- Job: turn a rubber track from a gearbox shaft on a small toy-grade robot.
- Measure from the track's middle plane, outward positive.
- Shaft: steel, 2.5 mm, ending at +5.8. A straight knurl, 2.55 mm over its crests, runs from -3.2 to +4.8. The shaft's far end can be backed up during assembly.
- Hull side wall at -10.1.
- Track: band 11 mm wide and 1.2 mm thick, to run on a 10.4 mm radius. Link pitch is 5.64 mm as fitted. Bars 3.6 mm long stand on both edges out to 7.2 mm, and start 0.2 mm above the band's inner face.
- Guide horns on the band's inside: 3.4 mm wide at most, 2.4 mm high.
- Torque: 21 mN·m driving, 97 mN·m at stall, about 280 rpm, both directions.
- The outer face is in plain view and should look like a tank's wheel.
- 200,000 a year, dry indoor use, dust.

Acetal suits a toothed wheel that rubs on dusty rubber and also has to grip a shaft. It is moulded in one piece, with slides for the grooves.

Twelve teeth on an 11 mm radius, the band's middle, are 5.76 mm apart. The fitted links are at 5.64 mm, and rubber takes up the 2%. The teeth taper from 1.6 mm at the bars to 0.6 mm at the tip, so they find the gaps easily. They sit on two flanges at 6.0 to 7.2 mm, and a 0.5 mm bevel on their inner side leads the band in. Two discs near the middle leave a 3.8 mm groove for the horns.

The bore is 2.44 mm, so the knurl bites over its full 8 mm and no screw is needed. Its mouth is opened to 2.8 mm for 6 mm as a guide. The hub ends 0.5 mm short of the hull. The cap, eight mock bolts and a ring of dimples are for looks.

The model, in CadQuery:

```python
"""Sprocket."""

from math import cos, degrees, radians, sin, tan
import cadquery as cq

DRAFT = 0.6
TRACK_Y = 39.4
GROOVE_W = 3.8
DISC_T = 1.2
TEETH, DRUM_R, FLANGE_Z = 12, 10.4, 7.2
TOOTH_R, ROOT_R, TOOTH_LAND = 11.9, 9.8, 0.6
FLANK = [(ROOT_R, 3.4), (10.6, 1.6), (TOOTH_R, TOOTH_LAND)]  # radius, thickness of the tooth
TOOTH_LEAD = 0.5  # a bevel on the teeth's inner side leads the band in
CAP_D, CAP_H, DIMPLE_R, BOLTS, BOLT_R = 10.4, 0.6, 6.9, 8, 3.7
SPROCKET_HUB_D, SPROCKET_IN = 5.4, -9.6
SHAFT_D = 2.5
SHAFT_L = 43
SHAFT_Y = TRACK_Y + FLANGE_Z - 1.4 - SHAFT_L
ACETAL_TIGHT = 0.06
UP, DOWN = (0, 0, 1), (0, 0, -1)


def lean(length, draft=DRAFT):
    return length * tan(radians(draft))


def polar(r, angle):
    return r * cos(radians(angle)), r * sin(radians(angle))


def peg(z, way, d, length, draft=DRAFT):
    """A round boss or core on the axis that narrows along its way."""
    return cq.Solid.makeCone(d / 2, d / 2 - lean(length, draft), length, cq.Vector(0, 0, z), cq.Vector(*way))


def lead_in(z, way, d, size=0.3):
    """The chamfer at the mouth of a hole."""
    return peg(z, way, d + 2 * size, size + 0.2, 45)


def turned(points):
    """A section (radius, z) revolved about z."""
    return cq.Workplane("XZ").polyline(points).close().revolve(360, (0, 0), (0, 1))


def between_teeth(reach):
    """The room inside a toothed flange out to that radius, with the bevels on the teeth."""
    inner = FLANGE_Z - DISC_T
    return turned([
        (0, 0), (0, inner), (DRUM_R, inner),
        (TOOTH_R - 0.2, inner + TOOTH_LEAD), (reach, inner + TOOTH_LEAD), (reach, 0),
    ])


def toothed_flange():
    """The outer one of the two toothed flanges."""
    step, flank = 360 / TEETH, [(r, degrees(thick / 2 / r)) for r, thick in FLANK]
    (root, foot), (middle, waist), (tip, land) = flank
    outline = cq.Workplane("XY").workplane(offset=FLANGE_Z - DISC_T).moveTo(*polar(root, -foot))
    for k in range(TEETH):
        a = k * step
        outline = (
            outline.threePointArc(polar(middle, a - waist), polar(tip, a - land))
            .lineTo(*polar(tip, a + land))
            .threePointArc(polar(middle, a + waist), polar(root, a + foot))
        )
        if k < TEETH - 1:
            outline = outline.lineTo(*polar(root, a + step - foot))
    return outline.close().extrude(DISC_T).cut(between_teeth(TOOTH_R + 1))


def end_wheel():
    """Two toothed flanges, two discs that guide the horns, and the face."""
    flange = toothed_flange()
    disc = cq.Workplane("XY").workplane(offset=GROOVE_W / 2).circle(DRUM_R).extrude(DISC_T)
    dimple = peg(0, DOWN, 1, 0.3, 20)
    dimples = (
        cq.Workplane("XY", origin=(0, 0, FLANGE_Z))
        .polarArray(DIMPLE_R, 180 / TEETH, 360, TEETH)
        .eachpoint(lambda loc: dimple.moved(loc), True)
    )
    wheel = cq.Workplane("XY").circle(SPROCKET_HUB_D / 2).extrude(FLANGE_Z, both=True)
    for part in (flange, disc):
        wheel = wheel.union(part).union(part.mirror("XY"))
    wheel = wheel.union(cq.Workplane(obj=peg(FLANGE_Z, UP, CAP_D, CAP_H, 10)))
    for d in dimples.vals():
        wheel = wheel.cut(cq.Workplane(obj=d))
    return wheel


face, shaft_end = FLANGE_Z + CAP_H, SHAFT_Y + SHAFT_L - TRACK_Y
bolt = cq.Solid.makeCone(0.6, 0.5, 0.7)
bolts = (
    cq.Workplane("XY", origin=(0, 0, face))
    .polarArray(BOLT_R, 0, 360, BOLTS)
    .eachpoint(lambda loc: bolt.moved(loc), True)
)
shaft = (
    cq.Workplane("XY", origin=(0, 0, SPROCKET_IN))
    .circle((SHAFT_D - ACETAL_TIGHT) / 2)
    .extrude(shaft_end - SPROCKET_IN)
)

sprocket = (
    end_wheel()
    .union(cq.Workplane(obj=peg(-FLANGE_Z, DOWN, SPROCKET_HUB_D, -SPROCKET_IN - FLANGE_Z)))
    .union(turned([(0, face), (2.8, face), (2.6, face + 0.5), (1.4, face + 0.8), (0, face + 0.8)]))
)
for b in bolts.vals():
    sprocket = sprocket.union(cq.Workplane(obj=b))
sprocket = (
    sprocket.cut(shaft)  # pressed on the knurl
    .cut(cq.Workplane(obj=peg(SPROCKET_IN, UP, SHAFT_D + 0.3, 6)))
    .cut(cq.Workplane(obj=lead_in(SPROCKET_IN, UP, SHAFT_D + 0.3)))
)

result = sprocket
```
